The bending column of a small robot arm needs a socket on top of its base. Design that socket so the column can be lifted out again. Heights are from the deck's top; angles are from three radial lines 120° apart, seen from above.

- **Column's root plate:** 24.9 mm across, underside at 13 mm, top at 17.5 mm. Three flats 12.1 mm from the axis face outward at 16.2 mm height, 20° clockwise of the lines.
- **Cords:** run up at 10.6 mm radius, below and through the plate.
- **Idler housings:** one on each line, 8 mm wide, 7.1 mm high where they pass under the socket.
- **Drums:** 11.8 mm across, rising to 0.4 mm, centred 15.6 mm along each line and 5.2 mm clockwise. Their 12.4 mm holes in the deck should be covered.
- **Deck:** M2.5 screws from below, 13.6 mm radius, 48° anticlockwise.

The column presses down with up to 800 N, when all three drums stall and each tendon pulls 267 N, and tips with 0.35 N m. 200 a year.

Nearly every surface here is round, so the collar is turned from free-cutting steel bar and then milled and drilled.

A 25 mm seat takes the root plate with 0.1 mm of play. Below it the bore narrows to 23 mm, which still clears the cords and leaves a ledge at 13 mm. Allowing for a chamfer on the plate, about 48 mm² of ledge carries the 800 N at 17 MPa.

The outside is 31.5 mm, giving a 3.25 mm wall round the seat. That is enough for three M3 set screws, 3 mm long, which press on the flats and stay below the surface. Loosening them frees the column.

Three notches, 8.2 mm wide and 7.2 mm high, straddle the idler housings. A flange 46 mm across and 1.2 mm thick covers the drum holes, whose far edges lie 22.6 mm out. Shallow reliefs under it keep 0.2 mm above the drums. The M2.5 threads are 6 mm deep, in the wall between the notches.

The model, in CadQuery:

```python
"""Collar. Heights are from the floor under the arm; the deck's top is at BASE_H."""

import math
import cadquery as cq

BASE_H = 31
LEAD_IN = 0.3
SLIP = 0.1  # gap on each side of an idler housing, and above it
TENDON_ANGLES = (-90, 30, 150)  # the three lines: front, right and left; each has a drum and an idler housing
DRUM_R = 5.2  # to the middle of the tendon: 267 N at stall
DRUM_AT = (15.6, -DRUM_R)  # along and beside its line
DRUM_ROOF = 31.6
DRUM_HOLE_D = 12.4
RIB_W = 8
RIB_TOP = 38.1
COLLAR_D, COLLAR_TOP = 31.5, 52
FLANGE_D, FLANGE_T = 46, 1.2
COLLAR_BORE, SEAT_D, SEAT_Z = 23, 25, 44
COLLAR_SCREW_R, COLLAR_SCREW_ANGLE = 13.6, 48
ROOT_SET_Z, ROOT_SET_ANGLE = 47.2, -20


def turned(angle, x, y=0.0):
    c, s = math.cos(math.radians(angle)), math.sin(math.radians(angle))
    return (x * c - y * s, x * s + y * c)


def facing(angle, r, z):
    """A plane at radius r that looks outward, with y up."""
    return cq.Plane(origin=(*turned(angle, r), z), xDir=(*turned(angle + 90, 1), 0), normal=(*turned(angle, 1), 0))


DRUM_XY = [turned(a, *DRUM_AT) for a in TENDON_ANGLES]
COLLAR_SCREW_XY = [turned(a + COLLAR_SCREW_ANGLE, COLLAR_SCREW_R) for a in TENDON_ANGLES]
ROOT_SET_ANGLES = [a + ROOT_SET_ANGLE for a in TENDON_ANGLES]

COLLAR_THREAD = 6
NOTCH_ROOF, NOTCH_SPAN = RIB_TOP + SLIP, RIB_W + 2 * SLIP


def collar_section():
    top = BASE_H + FLANGE_T
    return (
        cq.Workplane("XZ")
        .moveTo(COLLAR_BORE / 2, BASE_H)
        .lineTo(FLANGE_D / 2, BASE_H)
        .lineTo(FLANGE_D / 2, top - 0.5)
        .tangentArcPoint((FLANGE_D / 2 - 0.5, top), relative=False)
        .lineTo(COLLAR_D / 2 + 0.4, top)
        .tangentArcPoint((COLLAR_D / 2, top + 0.4), relative=False)
        .lineTo(COLLAR_D / 2, COLLAR_TOP - LEAD_IN)
        .lineTo(COLLAR_D / 2 - LEAD_IN, COLLAR_TOP)
        .lineTo(SEAT_D / 2 + 0.5, COLLAR_TOP)
        .lineTo(SEAT_D / 2, COLLAR_TOP - 0.5)
        .lineTo(SEAT_D / 2, SEAT_Z)
        .lineTo(COLLAR_BORE / 2, SEAT_Z)
        .close()
    )


collar = collar_section().revolve(360, (0, 0, 0), (0, 1, 0))

notch = cq.Workplane("XY").box(FLANGE_D, NOTCH_SPAN, NOTCH_ROOF, centered=(False, True, False))
for a in TENDON_ANGLES:
    collar = collar.cut(notch.rotate((0, 0, 0), (0, 0, 1), a))

deck = cq.Workplane("XY", origin=(0, 0, BASE_H))
collar = (
    collar
    .cut(deck.pushPoints(DRUM_XY).circle(DRUM_HOLE_D / 2).extrude(DRUM_ROOF - BASE_H))
    .cut(deck.pushPoints(COLLAR_SCREW_XY).circle(2.5 / 2).extrude(COLLAR_THREAD))
    .cut(deck.pushPoints(COLLAR_SCREW_XY).circle(2.05 / 2).extrude(COLLAR_THREAD + 1.5))
)

for a in ROOT_SET_ANGLES:
    collar = collar.cut(cq.Workplane(facing(a, 0, ROOT_SET_Z)).circle(3 / 2).extrude(COLLAR_D))

result = collar
```
